A bookcase door swings up and slides in under a deck. This crosspiece travels with it, joins its two pivot plates and couples it to a scissor linkage.

Datums: deck underside, door pivot axis, centreline. The plates' inner faces are at ±410 mm; each has two countersunk 3 mm screws, 15 mm apart, at 9.75 and 24.75 mm below the deck and 35 mm behind the axis. The door's top sweeps a 24.2 mm radius about the axis. A rear rail stops the slat at least 285 mm behind the axis's shut position; the door must slide 220 mm or more. The deck sags up to 1.4 mm. Keep above 33.5 mm below it.

The scissor arms' underside runs 10 mm below the deck. Their 6 mm studs hang up to 13.5 mm lower: one turns at -290 mm, the other slides between 220 and 310. A rivet head at mid-length hangs 2.4 mm below the arms. A 25 N pull, 288 mm off centre, loads the studs. 900 a year.

The load is light: 25 x 288 / 510 is about 14 N at each stud. Stiffness, wear and room matter more, so this is a beech bar, crosscut, routed and drilled, 820 x 20 x 30.5 mm.

Its front face lies 25 mm behind the pivot axis, just clear of the door's sweep. At 20 mm wide it leaves at least 240 mm of slide. Its top is 2 mm below the deck, more than the sag, so a loaded deck does not rub on it.

A recess 660 mm long lowers the top to the arms' level, with a further 3 mm at the centre for the rivet. A 6.4 mm hole takes the turning stud, and a slot of the same width, with end centres at 215 and 311 mm, takes the sliding one. Both are 14.5 mm deep, which leaves at least 1 mm under the studs and 8 mm of wood below. The solid ends hold the plate screws in 18 mm deep pilot holes.

CAD program (CadQuery, mm):

```python
"""Hinge slat. y = 0 is the middle of its width, 35 mm behind the door's pivot axis."""

import cadquery as cq

WIDTH = 868
POST_W = 24
SIDE_GAP = 2
TOP_GAP = 3.5
DOOR_T = 18
DOOR_W = WIDTH - 2 * POST_W - 2 * SIDE_GAP
PIVOT_IN = 10
PIVOT_DOWN = 22
SLAT_W = 20
SLAT_L = DOOR_W + 2 * SIDE_GAP
SLAT_GAP = 1
PLATE_SCREWS = 15
ARM_L = 600
ARM_X = -290
ARM_DROP = 10
STUD_D = 6
STUD_L = 13.5
RECESS_L, RELIEF_L, RELIEF_H, SLOT_L, SLOT_W, SLOT_DEPTH = 660, 30, 3, 96, STUD_D + 0.4, STUD_L + 1
RUNNER_DROP = TOP_GAP + PIVOT_DOWN + DOOR_T - PIVOT_IN  # from the deck to the runner, and to the back of the raised door
PLATE_H = RUNNER_DROP - SLAT_GAP
SLOT_END = ARM_X + ARM_L + 1
HANDS = (-1, 1)


def guide_bar(length, width, height, top):
    """Takes one turning and one sliding stud of the scissors. z = 0 is the underside of the deck."""
    bar = cq.Workplane("XY", origin=(0, 0, top)).rect(length, width).extrude(-height)
    recess = cq.Workplane("XY").rect(RECESS_L, width).extrude(-ARM_DROP)
    relief = cq.Workplane("XY").rect(RELIEF_L, width).extrude(-(ARM_DROP + RELIEF_H))  # clears the rivet
    floor = cq.Workplane("XY", origin=(0, 0, -ARM_DROP))
    slot = floor.center(SLOT_END - SLOT_L / 2, 0).slot2D(SLOT_L + SLOT_W, SLOT_W).extrude(-SLOT_DEPTH)
    pivot = floor.center(ARM_X, 0).circle(SLOT_W / 2).extrude(-SLOT_DEPTH)
    return bar.cut(recess).cut(relief).cut(slot).cut(pivot)


def slat_holes(s):
    return (
        cq.Workplane("YZ", origin=(s * SLAT_L / 2, 0, 0))
        .pushPoints([(0, (z * PLATE_SCREWS - PLATE_H) / 2 - SLAT_GAP) for z in HANDS])
        .circle(2.1 / 2)
        .extrude(-s * 18)
    )


slat = guide_bar(SLAT_L, SLAT_W, PLATE_H - 2 * SLAT_GAP, -2 * SLAT_GAP)
for s in HANDS:
    slat = slat.cut(slat_holes(s))

result = slat
```
